This is one of two crossed frame members under a shower stool's seat; it passes beneath the other and ends in two legs. We need 100,000 a year.

Datum: mid-span, at the height of the seat's channels.
- The channels take a 25 mm round and hold it at height 0 around 140 mm each side.
- The other member, also 25 mm round, crosses above at 81° with its axis at height 0. Washers fill a 5 mm gap between the two.
- Vertical M6 screws pass at the middle and at ±140 mm; the outer two wander by 1.2 mm.
- Ends: 230 mm out, 305 mm down, leaning outward by 1°. Legs with a 25.4 mm guide slide over them, up to 60 mm below datum.
- An 8 mm lock pin comes out toward mid-span, 46 mm from each end. An end plug's 4 mm barbs catch 21 mm from the end, on both flanks.

Load: 1,125 N, spread over the middle 200 mm, with feet 233 mm out. Wet and soapy.

Bending at mid-span decides the section. Each foot carries 562 N, so the moment is 562 × (233 − 50) = 103 N·m. A 25 × 2 mm tube in 6061-T6 keeps 516 mm³ at the screw hole, which gives 200 MPa against a yield of 240. A 1.5 mm wall would reach 248.

The tube is bent in T4 temper on a mandrel, aged, pierced and anodised. All bends share a 55 mm radius, 2.2 diameters. To clear the other member, the middle drops 30 mm on 24° slopes and stays flat for 50 mm. That keeps the tube round where the moment peaks. About 55 mm of straight remains round each outer screw.

The middle hole is 6.5 mm. The outer ones are slots of 6.5 × 9 mm along the tube, which allow 1.5 mm each way. Each end has an 8.4 mm hole for the pin and 5 mm cross holes for the barbs.

CAD program (FreeCAD, mm):

```python
"""Lower tube. The origin is on the floor under mid-span, 322 mm below the datum."""

import math

import FreeCAD as App
import Part
from FreeCAD import Vector

sin = lambda degrees: math.sin(math.radians(degrees))
tan = lambda degrees: math.tan(math.radians(degrees))
TUBE_D, TUBE_Z, BEND_R = 25, 322, 55
TUBE_WALL = 2
STANCE = 230
SPLAY = 1
SADDLE_T = 2.5
DIP = TUBE_D + 2 * SADDLE_T  # two saddle washers lie back to back between the tubes
DIP_FLAT, DIP_ANGLE = 50, 24  # the lower tube is cranked under the upper one instead of both being dented
SCREW_AT = 140
SCREW_HOLE = 6.5
SCREW_SLOT = 9
LEG_BOTTOM = 12
HOLE_Z = 62
CATCH_HOLE = 5
BARB_Z = 21
PLUG_HEAD = 3
PLUG_GAP = 1
TUBE_END = LEG_BOTTOM + PLUG_GAP + PLUG_HEAD
FOOT_D = 56
PIN_GUIDE = 8.4
LEG_FRAME = App.Placement(
    Vector(-STANCE, 0, FOOT_D / 2 * sin(SPLAY)), App.Rotation(Vector(0, 1, 0), SPLAY)
)


def tube_corners(dip):
    """The corners of a U-tube's centre line, from end to end; its middle lies lower by dip."""
    end = LEG_FRAME.multVec(Vector(0, 0, TUBE_END))
    low = DIP_FLAT / 2 + BEND_R * tan(DIP_ANGLE / 2)
    half = [
        end,
        Vector(end.x + (TUBE_Z - end.z) * tan(SPLAY), 0, TUBE_Z),
        Vector(-low - dip / tan(DIP_ANGLE), 0, TUBE_Z),
        Vector(-low, 0, TUBE_Z - dip),
    ]
    return half + [Vector(-p.x, 0, p.z) for p in reversed(half)]


def bent_path(corners, radius):
    """The wire through the corners, with an arc of the given radius at each bend."""
    edges = []
    start = corners[0]
    for before, corner, after in zip(corners, corners[1:], corners[2:]):
        back = (before - corner).normalize()
        ahead = (after - corner).normalize()
        half_turn = (math.pi - back.getAngle(ahead)) / 2
        setback = radius * math.tan(half_turn)
        arc_start = corner + back * setback
        arc_end = corner + ahead * setback
        arc_mid = corner + (back + ahead).normalize() * (radius / math.cos(half_turn) - radius)
        edges.append(Part.LineSegment(start, arc_start).toShape())
        edges.append(Part.Arc(arc_start, arc_mid, arc_end).toShape())
        start = arc_end
    edges.append(Part.LineSegment(start, corners[-1]).toShape())
    return Part.Wire(edges)


def slot(x, z, length, width, height):
    """An upright slot cutter, long in x, that stands on height z."""
    r = width / 2
    a = (length - width) / 2
    outline = Part.Wire([
        Part.LineSegment(Vector(x - a, -r, z), Vector(x + a, -r, z)).toShape(),
        Part.Arc(Vector(x + a, -r, z), Vector(x + a + r, 0, z), Vector(x + a, r, z)).toShape(),
        Part.LineSegment(Vector(x + a, r, z), Vector(x - a, r, z)).toShape(),
        Part.Arc(Vector(x - a, r, z), Vector(x - a - r, 0, z), Vector(x - a, -r, z)).toShape(),
    ])
    return Part.Face(outline).extrude(Vector(0, 0, height))


def leg_hole(diameter, start, direction, length):
    """A round cutter, placed in the frame of the left leg."""
    return Part.makeCylinder(
        diameter / 2, length, LEG_FRAME.multVec(start), LEG_FRAME.Rotation.multVec(direction)
    )


corners = tube_corners(DIP)
path = bent_path(corners, BEND_R)


def sweep_circle(radius):
    """A solid round bar along the path."""
    circle = Part.Circle(corners[0], corners[1] - corners[0], radius)
    return path.makePipeShell([Part.Wire([circle.toShape()])], True, False)


tube = sweep_circle(TUBE_D / 2).cut(sweep_circle(TUBE_D / 2 - TUBE_WALL))

reach = DIP + TUBE_D
screw_holes = [
    Part.makeCylinder(SCREW_HOLE / 2, 2 * reach, Vector(0, 0, TUBE_Z - reach)),
    slot(-SCREW_AT, TUBE_Z - reach, SCREW_SLOT, SCREW_HOLE, 2 * reach),
    slot(SCREW_AT, TUBE_Z - reach, SCREW_SLOT, SCREW_HOLE, 2 * reach),
]
for hole in screw_holes:
    tube = tube.cut(hole)

pin_hole = leg_hole(PIN_GUIDE, Vector(0, 0, HOLE_Z), Vector(1, 0, 0), TUBE_D)
catch_hole = leg_hole(
    CATCH_HOLE, Vector(0, -TUBE_D, TUBE_END + BARB_Z), Vector(0, 1, 0), 2 * TUBE_D
)
for hole in (pin_hole, catch_hole):
    tube = tube.cut(hole).cut(hole.rotated(Vector(0, 0, 0), Vector(0, 0, 1), 180))

result = tube
Part.show(result)
```
